Two brass charging bars, each 76 x 10 mm and 21 mm apart between centres, have to be held on a robot's steel rear panel and insulated from it at 43.2 V, while the dock pushes on them with up to 214 N. From the midpoint between the bars, the panel has a window of 44 x 34 mm and an M4 nut 45 mm to each side; each bar has M3 threads in its back at its centre and 12 mm to either side. A brass sleeve, 6 mm across and 4 mm long, must join the centre of each bar directly to a cable terminal inside. The room is dry, surfaces are wiped with disinfectant, and 300 are needed each year.

The piece is an insulator that works in compression. I cut it by laser from 3 mm acetal sheet, which insulates and takes up little water. The outline is 104 x 44 mm with 5 mm corners. That leaves 6.5 mm of plastic above and below the bars.

The bars are longer than the panel's window, so each end has 16 mm of steel behind it. The push goes straight through the sheet into the panel and hardly bends it.

Each bar is held by two M3 screws in 3.4 mm holes, 12 mm either side of its centre, which also stop it turning. The centre hole is 6.4 mm and lets the sleeve through. The sleeve is 1 mm longer than the sheet is thick, so the terminal clamps metal on metal, and creep in the plastic can't loosen the current joint.

Two 4.5 mm holes, 90 mm apart, take the M4 screws. Their heads stay about 3 mm clear of the bars' ends.

CAD program (CadQuery, mm):

```python
"""Contact carrier."""

import cadquery as cq

SIDES = (-1, 1)  # left, right
CLEAR = {3: 3.4, 4: 4.5, 5: 5.5, 6: 6.6, 8: 9.0}
CONTACT_Z = 160
CONTACT_PITCH = 21
CONTACT_SCREW_Y = 12
TERMINAL_SLEEVE = (3.2, 6, 4)
CARRIER, CARRIER_SCREW_Y = (104, 44, 3), 45
CONTACT_SCREWS = [(j * CONTACT_SCREW_Y, CONTACT_Z + i * CONTACT_PITCH / 2) for i in SIDES for j in SIDES]
TERMINAL_SCREWS = [(0, CONTACT_Z + i * CONTACT_PITCH / 2) for i in SIDES]

carrier = (
    cq.Workplane("XY")
    .box(*CARRIER, centered=(True, True, False))
    .edges("|Z")
    .fillet(5)
    .faces(">Z")
    .workplane(origin=(0, 0, CARRIER[2]))
    .pushPoints([(y, z - CONTACT_Z) for y, z in CONTACT_SCREWS])
    .hole(CLEAR[3])
    .pushPoints([(y, z - CONTACT_Z) for y, z in TERMINAL_SCREWS])
    .hole(TERMINAL_SLEEVE[1] + 2 * 0.2)
    .pushPoints([(s * CARRIER_SCREW_Y, 0) for s in SIDES])
    .hole(CLEAR[4])
)

result = carrier
```
